- Links a tie rod's swivel to a steering arm. All heights are from the ball's centre.
- The ball runs in an 18 mm plastic seat.
- The stud is fitted thread first through a 16 mm mouth, whose edge is 10.5 mm from the ball's centre. It must then tilt 18° every way.
- A rubber boot grips a 12 mm diameter from 12.5 to 15.5 mm and must not creep toward the arm.
- The arm's face is at 18.7 mm. The arm is 10 mm thick, with an 11.1 mm hole reamed 1:8 from this side, 11.85 to 11.90 mm at the face.
- M10 x 1.25 castle nut, 12 mm tall, slots from 8 mm up, 2.5 mm split pin, 30 N m.
- Load: 1,500 N sideways at the ball, reversing; 500 N along the axis.
- Needed: 100,000 a year.

Bending governs: 1,500 N at 18.7 mm is 28 N m at the arm's face, or 172 MPa. I use 42CrMo4, quenched and tempered. The blank is cold headed with a rolled thread, since turning it all from 18 mm bar would waste most of the steel. Taper and ball are ground after hardening.

The neck is 10 mm, which tilts 21.2° in the mouth; 12 mm would allow only 14.8°. From 11 mm up, clear of the mouth, it swells to 12 mm for the boot and the growing moment.

A 14.5 mm collar stops the boot and still passes the 16 mm mouth. The taper starts at 12 mm, so it seats with the collar 0.8 to 1.2 mm off the arm. It is 6.5 mm long and ends before the plain part of the hole. The pin hole, at 38.5 mm, is 9.8 mm above the nut's seat.

The ground root of the taper is the spot to watch in fatigue tests.

The part in FreeCAD (millimetres):

```python
"""Ball stud. Ball, stem, collar, taper and thread in one piece, with a cross hole for the split pin."""

from math import sqrt

import FreeCAD as App
import Part
from FreeCAD import Vector

THREAD = 10
TIP_CHAMFER = 1
BALL_D, BALL_FLAT, STEM_D, STEM_R = 18, -8.5, 10, 1.5
SWELL_D, SWELL_FOOT, SWELL_HEAD, SWELL_R = 12, 11, 12.5, 2.5
COLLAR_D, COLLAR_Z, TAPER_Z, TAPER_END, THREAD_Z, STUD_TIP = 14.5, 15.5, 17.5, 24, 25, 43
COLLAR_R, TAPER_R = 1, 0.8
TAPER_D, TAPER = 12, 1 / 8
TAPER_TOP_D = TAPER_D - TAPER * (TAPER_END - TAPER_Z)
PIN_HOLE, PIN_Z = 2.5, STUD_TIP - 4.5  # for an ISO 1234 split pin

r, stem, swell, collar = THREAD / 2, STEM_D / 2, SWELL_D / 2, COLLAR_D / 2
foot, root = (sqrt(BALL_D**2 / 4 - BALL_FLAT**2), BALL_FLAT), (stem, sqrt(BALL_D**2 - STEM_D**2) / 2)
neck, head, under, over = (stem, SWELL_FOOT), (swell, SWELL_HEAD), (swell, COLLAR_Z), (TAPER_D / 2, TAPER_Z)
ball = Part.Arc(Vector(foot[0], 0, foot[1]), Vector(BALL_D / 2, 0, 0), Vector(root[0], 0, root[1])).toShape()
outline = Part.makePolygon(
    [
        Vector(x, 0, z)
        for x, z in (
            root, neck, head, under, (collar, COLLAR_Z), (collar, TAPER_Z), over, (TAPER_TOP_D / 2, TAPER_END),
            (r, THREAD_Z), (r, STUD_TIP - TIP_CHAMFER), (r - TIP_CHAMFER, STUD_TIP), (0, STUD_TIP), (0, BALL_FLAT),
            foot,
        )
    ]
)
profile = Part.Face(Part.Wire([ball] + outline.Edges))
stud = profile.revolve(Vector(0, 0, 0), Vector(0, 0, 1), 360)

for (radius, z), fillet_r in ((root, STEM_R), (neck, SWELL_R), (under, COLLAR_R), (over, TAPER_R)):
    edges = [
        e
        for e in stud.Edges
        if isinstance(e.Curve, Part.Circle)
        and abs(e.Curve.Radius - radius) < 1e-3
        and abs(e.Curve.Center.z - z) < 1e-3
    ]
    stud = stud.makeFillet(fillet_r, edges)

pin_hole = Part.makeCylinder(PIN_HOLE / 2, COLLAR_D, Vector(-collar, 0, PIN_Z), Vector(1, 0, 0))

result = stud.cut(pin_hole)
Part.show(result)
```
